This pinion drives the output wheel of a steering servo and carries 0.37 N m at stall, more than any other pinion in the train. It turns in grease on a fixed 1.5 mm pin; with its lower end as zero, the output wheel (42 teeth, module 0.4, profile shift −0.5) stands 10.2 mm away and spans 0.3 to 5.3 mm. Above that it must carry, and be turned by, a drive wheel 1.6 mm thick, whose hole has nine lobes, 3.99 mm across their tips and 3.40 mm between them. A recess of 5.3 mm diameter in the case surrounds part of it, and the yearly number is 5,000.

Nine teeth follow from the spacing: 2 × 10.2 / 0.4 − 42. The tooth force is 370 / 1.8 = 206 N, or 103 MPa over 5 mm of face and module 0.4, before the form factor. That calls for a hardened case over a tough core, so it is 16MnCr5, turned, hobbed and case-hardened.

A profile shift of +0.5 matches the wheel and puts the root at 3.0 mm. Round a 1.52 mm bore that leaves a rim of 0.74 mm; unshifted it would be 0.54. The tips are turned down to 4.68 mm, which keeps a land on them and clears the recess by 0.3.

Full teeth run for 5.7 mm, so the drive wheel sits 0.4 above the output wheel. The same teeth then continue for 1.6 mm as stubs of 4.0 mm diameter, 0.01 tight in the drive wheel's hole. One pass of the hob cuts both, and the end is chamfered for pressing.

The part in CadQuery (millimetres):

```python
"""Pinion 3."""

import math
import cadquery as cq

SHIFT = 0.5
TIP_SHIFT = 0.35
BACKLASH = 0.012
PRESSURE_ANGLE = 20
PINION_3 = (0.4, 9, SHIFT)
WHEEL_3_FACE = 1.6
PINION_3_FACE = 5.7
STUB_ADDENDUM = 0.5
PIN_BORE = 1.52
LEAD_IN = 0.1


def polar(radius, angle):
    return radius * math.cos(math.radians(angle)), radius * math.sin(math.radians(angle))


def tip_d(gear):
    module, teeth, shift = gear
    return module * (teeth + 2 + 2 * min(shift, TIP_SHIFT))


def stub_d(pinion):
    return pinion[0] * (pinion[1] + 2 * STUB_ADDENDUM)


def tooth_outline(gear, outside=None, thinner=BACKLASH):
    """Involute spur teeth, one of them on +x; outside is another diameter for their tips."""
    module, teeth, shift = gear
    alpha, pitch_r = math.radians(PRESSURE_ANGLE), module * teeth / 2
    base_r, root_r, tip_r = pitch_r * math.cos(alpha), module * (teeth + 2 * shift - 2.5) / 2, (outside or tip_d(gear)) / 2
    thickness = module * (math.pi / 2 + 2 * shift * math.tan(alpha)) - thinner
    start_r, step = max(base_r, root_r), 360 / teeth
    middle_r = (start_r + tip_r) / 2

    def flank(r, side, k):
        roll = math.acos(min(base_r / r, 1))
        half = math.degrees(thickness / (2 * pitch_r) + math.tan(alpha) - alpha - math.tan(roll) + roll)
        return polar(r, k * step + side * half)

    outline = cq.Workplane("XY").moveTo(*flank(root_r, -1, 0))
    for k in range(teeth):
        if start_r > root_r:
            outline = outline.lineTo(*flank(start_r, -1, k))
        outline = (
            outline.threePointArc(flank(middle_r, -1, k), flank(tip_r, -1, k))
            .threePointArc(polar(tip_r, k * step), flank(tip_r, 1, k))
            .threePointArc(flank(middle_r, 1, k), flank(start_r, 1, k))
        )
        if start_r > root_r:
            outline = outline.lineTo(*flank(root_r, 1, k))
        outline = outline.threePointArc(polar(root_r, (k + 0.5) * step), flank(root_r, -1, k + 1))
    return outline.close()


def edge_wedge(d, z, size):
    """The section that a turned chamfer takes off the top edge of teeth."""
    return (
        cq.Workplane("XZ")
        .polyline([(d / 2 - size, z), (d / 2 + size, z - 2 * size), (d / 2 + size, z)])
        .close()
    )


gear = PINION_3
face = PINION_3_FACE
stub_l = WHEEL_3_FACE

result = (
    tooth_outline(gear).extrude(face)
    .union(tooth_outline(gear, stub_d(gear)).extrude(face + stub_l))
    .cut(edge_wedge(stub_d(gear), face + stub_l, LEAD_IN).revolve(360, (0, 0, 0), (0, 1, 0)))
    .faces(">Z").workplane(origin=(0, 0, 0)).hole(PIN_BORE)
)
```
